This wheel takes the drive from a 22-tooth pinion at 1,500 rpm and must turn its own shaft at 478 rpm with 1,500 N m, or 2,700 N m in short peaks. The pinion has module 3 and a right-handed helix of 12.84°, and its axis is 140 mm away. Measured along the shaft from the casing's middle, the pinion's teeth run from 14 to 67 mm. The wheel's seat is 75.09 mm in diameter, with a 20 mm wide key that stands 4.5 mm proud. A shoulder at 17 mm stops the wheel, and a bearing's inner ring must seat against its other side at 67.5 mm. The casing's bosses begin at 69 mm, and another gear turns up to 14 mm. It runs in splash oil; 400 a year.

The speeds ask for 69 teeth, left-handed, which makes the wheel 218 mm across. 20MnCr5 is turned from a sawn slice of bar, broached, hobbed with 0.15 mm left on each flank, and carburized to 60 HRC. The bore and the hub face are then ground, and after them the teeth, which hardening warps: an outside gear grinder brings them to the drawn size and ISO 1328 grade 6.

The teeth are 47 mm wide, from 17 to 64 mm, which keeps 5 mm from the bosses and 3 mm from the neighbouring gear. The bearing still needs a seat at 67.5 mm, so a 100 mm hub stands 3.5 mm proud of the rim. The body is left solid. The 75 mm bore is 0.09 mm under the seat, and the shrink fit alone should hold more than 5,000 N m; the keyway, 4.9 mm deep, is a second path. The edges of the bore and of the tooth tips have 1.5 mm chamfers.

CAD program (CadQuery, mm):

```python
"""First wheel."""

import math
import cadquery as cq

STAGE_1 = 140
BEARING_MID_WIDTH = 41  # 33214, 201 kN
CUP_X = 108.5  # the cups' backs


class Gear:
    def __init__(self, module, teeth, helix, start, end):
        self.module, self.teeth, self.helix = module, teeth, helix
        self.start, self.end = start, end


MODULE_1 = 3
TEETH_1 = (22, 69)
HELIX_1 = math.degrees(math.acos(MODULE_1 * sum(TEETH_1) / (2 * STAGE_1)))
HUB_1_D, HUB_1 = 100, (17, CUP_X - BEARING_MID_WIDTH)  # from the shaft's shoulder to the bearing's inner ring
WHEEL_1 = Gear(MODULE_1, TEETH_1[1], -HELIX_1, HUB_1[0], 64)
PRESSURE_ANGLE, BACKLASH = 20, 0.11  # each gear's share
SEAT_1 = 75
KEY_1_WIDTH, KEY_1_LENGTH, KEY_1_HUB_DEPTH = 20, 45, 4.9
KEY_1_X = (sum(HUB_1) - 1) / 2
WHEEL_EDGE = 1.5
KEYWAY_R = 0.5


def pitch_d(g):
    return g.module * g.teeth / math.cos(math.radians(g.helix))


def tip_d(g):
    return pitch_d(g) + 2 * g.module


def twist(g, x):
    """Degrees by which the teeth have wound on at x."""
    return math.degrees((x - g.start) * math.tan(math.radians(g.helix)) * 2 / pitch_d(g))


def polar(r, angle):
    return r * math.cos(math.radians(angle)), r * math.sin(math.radians(angle))


def tooth_gaps(g):
    """The gaps between a helical gear's involute teeth. At the gear's start a tooth stands on +x."""
    r, angle = pitch_d(g) / 2, math.atan(math.tan(math.radians(PRESSURE_ANGLE)) / math.cos(math.radians(g.helix)))
    base, root, tip = r * math.cos(angle), r - 1.25 * g.module, r + g.module + 0.5
    gap = 180 / g.teeth

    def half_tooth(radius):
        roll = math.acos(min(base / radius, 1))
        return math.degrees(math.pi / 2 / g.teeth - BACKLASH / 2 / r + math.tan(angle) - angle - math.tan(roll) + roll)

    low = max(base, root + 0.2 * g.module)  # below it the root is rounded
    flank = [(q, gap - half_tooth(q)) for q in (low + (tip - low) * (k / 6) ** 1.5 for k in range(7))]
    left, right = (cq.Edge.makeSpline([cq.Vector(*polar(q, s * a)) for q, a in flank]) for s in (1, -1))
    bottom = cq.Edge.makeSpline(
        [left.startPoint(), cq.Vector(root, 0), right.startPoint()],
        tangents=[-left.tangentAt(0), cq.Vector(0, -1), right.tangentAt(0)],
    )
    top = cq.Edge.makeLine(right.endPoint(), left.endPoint())
    face = cq.Face.makeFromWires(cq.Wire.assembleEdges([left, bottom, right, top]))
    # flanks and root join into one smooth edge
    section = cq.Compound.makeCompound([face]).clean().Faces()[0].outerWire()
    levels = [g.start - 0.5 + (g.end - g.start + 1) * k / 3 for k in range(4)]
    one = cq.Solid.makeLoft(
        [section.moved(cq.Location(cq.Vector(0, 0, z), cq.Vector(0, 0, 1), gap + twist(g, z))) for z in levels]
    )
    return cq.Compound.makeCompound(
        [one.rotate(cq.Vector(0, 0, 0), cq.Vector(0, 0, 1), 2 * gap * k) for k in range(g.teeth)]
    )


def first_wheel_outline():
    r, hub, tip, g, e = SEAT_1 / 2, HUB_1_D / 2, tip_d(WHEEL_1) / 2, WHEEL_1, WHEEL_EDGE
    return [
        (r + e, g.start),
        (tip - e, g.start),
        (tip, g.start + e),
        (tip, g.end - e),
        (tip - e, g.end),
        (hub + HUB_1[1] - g.end, g.end),
        (hub, HUB_1[1]),
        (r + e, HUB_1[1]),
        (r, HUB_1[1] - e),
        (r, g.start + e),
    ]


outline = first_wheel_outline()

keyway = (
    cq.Workplane("XY", origin=(0, 0, KEY_1_X))
    .box(SEAT_1 / 2 + KEY_1_HUB_DEPTH, KEY_1_WIDTH, 2 * KEY_1_LENGTH, centered=(False, True, True))
    .edges("|Z")
    .fillet(KEYWAY_R)
)

wheel = (
    cq.Workplane("XZ")
    .polyline(outline)
    .close()
    .revolve(360, (0, 0, 0), (0, 1, 0))
    .cut(keyway)
    .cut(cq.Workplane(obj=tooth_gaps(WHEEL_1)))
)

result = wheel
```
